One link joins a small robot's elbow to its gripper. Sideways sizes are from the gripper's centreline, lengths from the elbow axis, heights from the palm face, 3.7 mm below that axis. At the elbow, a servo's collar ends 5.8 mm left and its horn, 16.5 mm long, reaches in to 1.6 left; from the right, past a cheek ending at 5.9, comes a Ø7.8 pin to 0.5 right, and both must be held fast by an M2.5 screw that runs through the pin and the horn into the servo's shaft. Two jaws, 6 mm thick with Ø7.3 sockets 4.4 deep, turn 49.5 mm out and 10.15 to each side under 3 × 10 screws. Their drive gear, 10.85 mm in radius with a Ø6.8 spigot, turns 30.3 out and 3.5 left. Its servo, 22.8 × 12.2 mm, points down with ears at 14.4 high and one screw 15.7 right. A 20 N side knock hits the palm; 200 a year.

The elbow's neighbours leave room for a beam 11.1 mm wide, 0.4 mm off the servo's collar and 0.2 off the cheek. It is 17.4 mm high. The horn lies in a ribbed pocket on the left and the pin in a ribbed socket on the right, with a screw hole between them.

The palm is 5 mm thick and 41 wide. Each jaw turns on a Ø7 post, 4.2 mm high, so it bears on PLA and not on a screw's thread. The screw forms its thread in the post and the palm.

A Ø7 hole in the palm is the drive gear's bearing. It is reamed in the same jig that finishes the posts, because their distance sets how the teeth mesh. To its right, two walls and a block for the ear screw hold the servo, with 0.6 mm of room round the gear's tips.

It is a PLA print, palm down, with supports under the round elbow end.

The model, in CadQuery:

```python
"""Forearm. The origin is on the elbow axis, 3.7 mm above the palm face; the gripper is toward -x, and left is toward -y."""

from math import atan, cos, degrees, hypot, radians, sin
import cadquery as cq

FOREARM_LENGTH = 83
RUN = 0.3  # between printed faces that slide
FLOAT = 0.4  # end play at a thrust face
PASS = 0.6  # between pieces that pass without touching
SEAT = 0.2  # a side, round a key or peg, and round a horn between its ribs
JOURNAL = 0.2  # on the diameter, in a drilled or reamed bore
LEAD_IN = 0.4
RIB_W, RIB_BITE, RIB_RAMP = 1.5, 0.04, 0.8
HUB_RIBS, ELBOW_RIB_SPAN = (75, 180, 285), 24  # degrees: from the horn's arm, and round the elbow pin
SERVO_L, SERVO_W = 22.8, 12.2
SERVO_UP = 6.8
SERVO_NOSE = 6.1  # output to the nearer end
SERVO_MID = SERVO_NOSE - SERVO_L / 2
EAR_T = 2.5
EAR_PITCH = 27.8
EAR_FAR = SERVO_MID - EAR_PITCH / 2
COLLAR_H = 4
COLLAR_TOP = SERVO_UP + COLLAR_H
COLLAR_REACH = COLLAR_TOP - EAR_T  # from the ears' seat
WINDOW_L, WINDOW_W = SERVO_L + 0.5, SERVO_W + 0.5  # the servo's cut-out
HORN_HUB_D, HORN_TIP_D, HORN_ROOT_W = 7.2, 3.8, 6
HORN_TOP = 4.2
HORN_LONG = 16.5
HORN_FLANK = HORN_LONG - HORN_TIP_D / 2  # where the straight flanks end
HORN_POCKET = HORN_TOP - FLOAT
PILOT = 2.4
EAR_PILOT, EAR_PILOT_DEPTH = 1.6, 6.5
HORN_CLEAR = 2.9
GAP_RIGHT = 10
PIN_HOLE = 8
PIN_D = PIN_HOLE - JOURNAL
ELBOW_PIN_L = 9.4
ELBOW_PLAY = 0.2  # on each side of the cheek, to the forearm and to the pin's head
ARM_RIGHT = GAP_RIGHT - RUN
CHEEK_T = 3.8
BEAM_H, BEAM_L, PALM_BACK = 17.4, 23, 21.6
BEAM_EDGE_LEFT, BEAM_EDGE_RIGHT, BEAM_NOSE, BEAM_BROW = 1.5, 3, 1.5, 3.5
BEAM_LEFT, BEAM_RIGHT = -5.4, ARM_RIGHT - CHEEK_T - ELBOW_PLAY
ELBOW_PIN_SEAT = ARM_RIGHT + ELBOW_PLAY - ELBOW_PIN_L
PALM_T, PALM_L, PALM_W, PALM_CORNER, PALM_EDGE = 5, 59, 41, 12, 2
PALM_TOP = PALM_T - BEAM_H / 2
PALM_LEFT = [(-38.5, -17), (-18, BEAM_LEFT + 2.5)]
PALM_RIGHT = (-39, 16.5)
PALM_SHOULDER = 10  # radius of the arc from PALM_RIGHT to the corner
PALM_HOLE = 7
JAW_MODULE = 0.7
JAW_TEETH = 29
JAW_CENTRES = JAW_MODULE * JAW_TEETH
JAW_LENGTH = 33.5
JAW_X = JAW_LENGTH - FOREARM_LENGTH
POST_D, POST_H = 7, 4.2  # each jaw turns on a post round its screw
GEAR_T, GEAR_LIFT = 5.2, 0.5  # the gripper gear is thinner than the jaws and hangs clear of the palm
DRIVE_SLANT = 19  # gripper gear inboard of straight behind the left jaw
DRIVE_X = JAW_X + JAW_CENTRES * cos(radians(DRIVE_SLANT))
DRIVE_Y = JAW_CENTRES * (sin(radians(DRIVE_SLANT)) - 0.5)
GEAR_ROOM = JAW_CENTRES / 2 + JAW_MODULE + PASS
GRIPPER_SERVO_SEAT = PALM_TOP + GEAR_LIFT + GEAR_T + FLOAT + COLLAR_REACH
BRACKET_W, BRACKET_NEAR, BRACKET_DROP = 2 * (-DRIVE_X - PALM_BACK), 5, 1.2
EAR_BLOCK_W, EAR_BLOCK_FAR, EAR_BLOCK_LIP = 13.5, 21, 7


def side(y):
    """A link's side plane at y: sketch x is x, sketch y is z, and the normal points to the left."""
    return cq.Plane((0, y, 0), (1, 0, 0), (0, -1, 0))


def rib_section(length, x=0):
    """A rib that bites into a face at x, from a wall on the +x side; it runs along z, with a ramp at z = 0."""
    points = [(-RIB_BITE, RIB_RAMP), (RUN, 0), (PASS, 0), (PASS, length), (-RIB_BITE, length)]
    return cq.Workplane("XZ", origin=(x, 0, 0)).polyline(points).close()


def horn_pocket(depth=HORN_POCKET):
    """Seat for a horn, rising from the face on z = 0 that looks at the servo: three ribs grip the hub, and two the end of the arm."""
    taper = (HORN_ROOT_W - HORN_TIP_D) / 2 / HORN_FLANK
    x = HORN_FLANK - RIB_W / 2
    rib = rib_section(depth - LEAD_IN).extrude(RIB_W / 2, both=True)
    # Hub and tapered arm along +x
    root, tip, hub = HORN_ROOT_W / 2 + SEAT, HORN_TIP_D / 2 + SEAT, HORN_HUB_D / 2 + SEAT
    arm = (
        cq.Workplane("XY")
        .moveTo(HORN_FLANK, tip)
        .lineTo(0, root)
        .lineTo(0, -root)
        .lineTo(HORN_FLANK, -tip)
        .threePointArc((HORN_FLANK + tip, 0), (HORN_FLANK, tip))
        .close()
        .extrude(depth)
    )
    pocket = (
        cq.Workplane("XY")
        .circle(hub)
        .extrude(depth)
        .union(arm)
        .union(cq.Workplane(obj=cq.Solid.makeCone(hub + LEAD_IN, hub, LEAD_IN)))
    )
    for angle in HUB_RIBS:
        pocket = pocket.cut(rib.translate((HORN_HUB_D / 2, 0, LEAD_IN)).rotate((0, 0, 0), (0, 0, 1), angle))
    for way in (1, -1):
        flank = rib.rotate((0, 0, 0), (0, 0, 1), way * (90 - degrees(atan(taper))))
        pocket = pocket.cut(flank.translate((x, way * (HORN_ROOT_W / 2 - taper * x), LEAD_IN)))
    return pocket


def pin_ribs(length, span):
    """Three ribs, each span degrees wide, round a pin that enters along +z."""
    r = PIN_D / 2
    rib = rib_section(length, r).revolve(span, (-r, 0), (-r, 1)).rotate((0, 0, 0), (0, 0, 1), -span / 2)
    return rib.union(rib.rotate((0, 0, 0), (0, 0, 1), 120)).union(rib.rotate((0, 0, 0), (0, 0, 1), 240))


def bore(d, depth, through=False):
    """A hole down from z = 0 with a lead-in at its mouth, and at both ends if it runs through."""
    r = d / 2
    end = [(r + LEAD_IN, -depth), (r, LEAD_IN - depth)] if through else [(r, -depth)]
    return (
        cq.Workplane("XZ")
        .polyline([(0, 0), (0, -depth), *end, (r, -LEAD_IN), (r + LEAD_IN, 0)])
        .close()
        .revolve(360, (0, 0), (0, 1))
    )


def servo_seat(depth, ears):
    """Window and pilot holes for a servo whose ears bear on z = 0 and whose output points up through it."""
    mouth = (
        cq.Workplane("XY", origin=(SERVO_MID, 0, 0))
        .rect(WINDOW_L, WINDOW_W + 2 * LEAD_IN)
        .workplane(offset=LEAD_IN)
        .rect(WINDOW_L, WINDOW_W)
        .loft(ruled=True)
    )
    pilots = cq.Workplane("XY").pushPoints([(x, 0) for x in ears]).circle(EAR_PILOT / 2).extrude(EAR_PILOT_DEPTH)
    return (
        cq.Workplane("XY", origin=(SERVO_MID, 0, 0))
        .rect(WINDOW_L, WINDOW_W)
        .extrude(depth)
        .union(mouth)
        .union(pilots)
    )


GRIPPER_SEAT = cq.Location(cq.Plane((DRIVE_X, DRIVE_Y, GRIPPER_SERVO_SEAT), (0, -1, 0), (0, 0, -1)))
FOREARM_HORN = cq.Location(cq.Plane((0, BEAM_LEFT, 0), (-1, 0, 0), (0, 1, 0)))

half, wide = BEAM_H / 2, PALM_W / 2
corner = PALM_CORNER - PALM_L
palm = (
    cq.Workplane("XY", origin=(0, 0, -half))
    .moveTo(corner, -wide)
    .spline(PALM_LEFT, tangents=[(1, 0), (1, 1)], includeCurrent=True)
    .lineTo(PALM_LEFT[-1][0], 0)
    .lineTo(-PALM_BACK, 0)
    .lineTo(-PALM_BACK, PALM_RIGHT[1])
    .lineTo(*PALM_RIGHT)
    .radiusArc((corner, wide), -PALM_SHOULDER)
    .tangentArcPoint((-PALM_L, wide - PALM_CORNER), relative=False)
    .lineTo(-PALM_L, PALM_CORNER - wide)
    .tangentArcPoint((corner, -wide), relative=False)
    .close()
    .extrude(PALM_T)
)
palm = palm.faces("<Z").edges().filter(lambda e: e.Center().x < -BEAM_L).fillet(PALM_EDGE)

beam = (
    cq.Workplane(side(BEAM_RIGHT))
    .moveTo(0, -half)
    .threePointArc((half, 0), (0, half))
    .lineTo(BEAM_BROW - BEAM_L, half)
    .tangentArcPoint((-BEAM_L, half - BEAM_BROW), relative=False)
    .lineTo(-BEAM_L, -half)
    .close()
    .extrude(BEAM_RIGHT - BEAM_LEFT)
)
beam = beam.faces("<Y").edges().fillet(BEAM_EDGE_LEFT)
beam = beam.faces(">Y").edges().fillet(BEAM_EDGE_RIGHT)
# The nose follows the gripper gear, with a rounded top edge
nose = (
    cq.Workplane("XZ", origin=(DRIVE_X, DRIVE_Y, 0))
    .moveTo(0, half)
    .lineTo(0, PALM_TOP)
    .lineTo(GEAR_ROOM, PALM_TOP)
    .lineTo(GEAR_ROOM, half - BEAM_NOSE)
    .radiusArc((GEAR_ROOM + BEAM_NOSE, half), BEAM_NOSE * hypot(0.1, 1) / (1 - 0.1))
    .close()
    .revolve(360, (0, 0), (0, 1))
)
beam = beam.cut(nose)

# Servo bracket: a wall along each side and a block for the far ear
lip, end = GRIPPER_SERVO_SEAT - EAR_BLOCK_LIP, DRIVE_Y - SERVO_MID + WINDOW_L / 2
ear_block = (
    cq.Workplane("YZ", origin=(DRIVE_X, 0, 0))
    .polyline([
        (end, PALM_TOP),
        (PALM_RIGHT[1], PALM_TOP),
        (EAR_BLOCK_FAR, lip),
        (EAR_BLOCK_FAR, GRIPPER_SERVO_SEAT),
        (end, GRIPPER_SERVO_SEAT),
    ])
    .close()
    .extrude(EAR_BLOCK_W / 2, both=True)
)
gear_room = (
    cq.Workplane("XY")
    .pushPoints([(DRIVE_X, DRIVE_Y), (JAW_X, JAW_CENTRES / 2)])
    .circle(GEAR_ROOM)
    .extrude(2 * GRIPPER_SERVO_SEAT, both=True)
)
bracket = (
    cq.Workplane("XY", origin=(DRIVE_X, BRACKET_NEAR, PALM_TOP))
    .box(
        BRACKET_W,
        PALM_RIGHT[1] - BRACKET_NEAR,
        GRIPPER_SERVO_SEAT - BRACKET_DROP - PALM_TOP,
        centered=(True, False, False),
    )
    .union(ear_block)
    .cut(servo_seat(GRIPPER_SERVO_SEAT - PALM_TOP, (EAR_FAR,)).val().moved(GRIPPER_SEAT))
    .cut(gear_room)
)

# Jaw post: the screw forms its thread in the post and the palm
post = (
    cq.Workplane("XY")
    .circle(POST_D / 2)
    .extrude(POST_H)
    .faces(">Z")
    .edges()
    .chamfer(LEAD_IN)
    .cut(bore(PILOT, POST_H).translate((0, 0, POST_H)))
)

forearm = (
    beam.union(palm)
    .union(bracket)
    .cut(bore(PALM_HOLE, PALM_T, through=True).translate((DRIVE_X, DRIVE_Y, PALM_TOP)))
)
for way in (-1, 1):
    place = (JAW_X, way * JAW_CENTRES / 2, PALM_TOP)
    forearm = forearm.union(post.translate(place))
    forearm = forearm.cut(cq.Workplane("XY", origin=place).circle(PILOT / 2).extrude(-PALM_T))
forearm = forearm.cut(horn_pocket().val().moved(FOREARM_HORN))
# Socket for the elbow pin, and the screw's way from it to the horn
socket = bore(PIN_HOLE, BEAM_RIGHT - ELBOW_PIN_SEAT).rotate((0, 0, 0), (1, 0, 0), -90).translate((0, BEAM_RIGHT, 0))
screw_way = cq.Workplane(side(BEAM_RIGHT)).circle(HORN_CLEAR / 2).extrude(BEAM_RIGHT - BEAM_LEFT)
elbow_ribs = pin_ribs(BEAM_RIGHT - LEAD_IN - ELBOW_PIN_SEAT, ELBOW_RIB_SPAN)
forearm = (
    forearm.cut(socket)
    .cut(screw_way)
    .union(cq.Workplane(obj=elbow_ribs.val().moved(cq.Location(side(BEAM_RIGHT - LEAD_IN)))))
)

result = forearm
```
